Each robot uses four of these gears to turn a shaft's rotation into straight travel, or the reverse. At three of the places, measured from the shaft's shoulder, the 16 mm shaft ends at 23.5 mm and carries a 5 x 5 x 20 mm key from 2 to 22 mm; a washer 25 mm across and 4 mm thick, with an M5 screw, clamps the gear. The steel rack has module 2 and a 20° pressure angle, is 20 mm wide from 8 to 28 mm, and its pitch line lies 24 mm from the axis. At the fourth place the gear sits in a gap of 28.4 mm, on a 16 mm shaft that runs right through it, with a 5 mm wide key along the whole bore and no washer. The rack there is a round steel rod 20 mm across, with the same teeth and pitch line; at that line its teeth are only 12 mm wide, from 8 to 20 mm from the hub's end. A 63 mm piston at 6 bar pushes the rod with up to 1870 N. At the other three places the gear transmits up to 1500 N and runs at up to 1000 rpm. It reverses constantly in dusty air. 800 a year.

A pitch radius of 24 mm at module 2 means 24 teeth. With 1500 N on a 20 mm face, the tooth root sees about 1500/(20 x 2 x 0.34) = 110 MPa. At the round rod, 1870 N on 12 mm make about 1870/(12 x 2 x 0.34) = 230 MPa, about a third of the 650 MPa at which quenched and tempered 42CrMo4 yields. Constant reversing and dust wear the flanks, so the material is 42CrMo4, bought quenched and tempered: turned, broached, hobbed, induction-hardened on the teeth, and ground in the bore.

A hub 8 mm long and 32 mm across carries the teeth out to the rack. The whole gear is 28 mm long, so it also enters the 28.4 mm gap. At three places the shaft ends 4.5 mm short of the gear's end, so a recess 26 mm across and 4 mm deep takes the washer in. The bore left is 24 mm long, 0.5 mm more than the shaft, so the washer clamps the gear and not the shaft's end.

The keyway is 2.3 mm deep. At 36 N m the key's straight 15 mm presses with about 150 MPa. On the shaft that runs through, 45 N m on 24 mm of key make about 117 MPa. The teeth are thinned for 0.1 mm of backlash.

The part in CadQuery (millimetres):

```python
"""Pinion."""

import math
import cadquery as cq

MODULE, TEETH, PRESSURE_ANGLE, BACKLASH = 2, 24, 20, 0.1
TOOTH_PITCH, PITCH_R = math.pi * MODULE, MODULE * TEETH / 2
PINION_W = 20
HUB_D = 32
HUB_L = 8
SHAFT_D = 16
PINION_L = HUB_L + PINION_W
WASHER_D, WASHER_T = 25, 4
KEY_B = 5
KEY_HUB_DEPTH = 2.3
LEAD_IN = 0.5


base, root, tip = PITCH_R * math.cos(math.radians(PRESSURE_ANGLE)), PITCH_R - 1.25 * MODULE, PITCH_R + MODULE
step = 2 * math.pi / TEETH


def involute(r):
    return math.tan(math.acos(base / r)) - math.acos(base / r)


def flank(r, middle_angle, side):
    angle = middle_angle + side * ((TOOTH_PITCH / 2 - BACKLASH) / (2 * PITCH_R) + involute(PITCH_R) - involute(max(r, base)))
    return r * math.cos(angle), r * math.sin(angle)


gear = cq.Workplane("XY", origin=(0, 0, HUB_L)).moveTo(*flank(root, 0, -1))
for angle in (k * step for k in range(TEETH)):
    gear = (
        gear.lineTo(*flank(base, angle, -1))
        .threePointArc(flank(PITCH_R, angle, -1), flank(tip, angle, -1))
        .threePointArc(flank(tip, angle, 0), flank(tip, angle, 1))
        .threePointArc(flank(PITCH_R, angle, 1), flank(base, angle, 1))
        .lineTo(*flank(root, angle, 1))
        .threePointArc(flank(root, angle + step / 2, 0), flank(root, angle + step, -1))
    )
gear = gear.close().extrude(PINION_W)

keyway = cq.Workplane("XY").box(SHAFT_D / 2 + KEY_HUB_DEPTH, KEY_B, PINION_L, centered=(False, True, False))

pinion = (
    cq.Workplane("XY")
    .circle(HUB_D / 2)
    .extrude(HUB_L)
    .union(gear)
    .faces("<Z")
    .workplane(origin=(0, 0, 0))
    .cskHole(SHAFT_D, SHAFT_D + 2 * LEAD_IN, 90)
    .faces(">Z")
    .workplane(origin=(0, 0, PINION_L))
    .hole(WASHER_D + 1, WASHER_T)
    .cut(keyway)
)

result = pinion
```
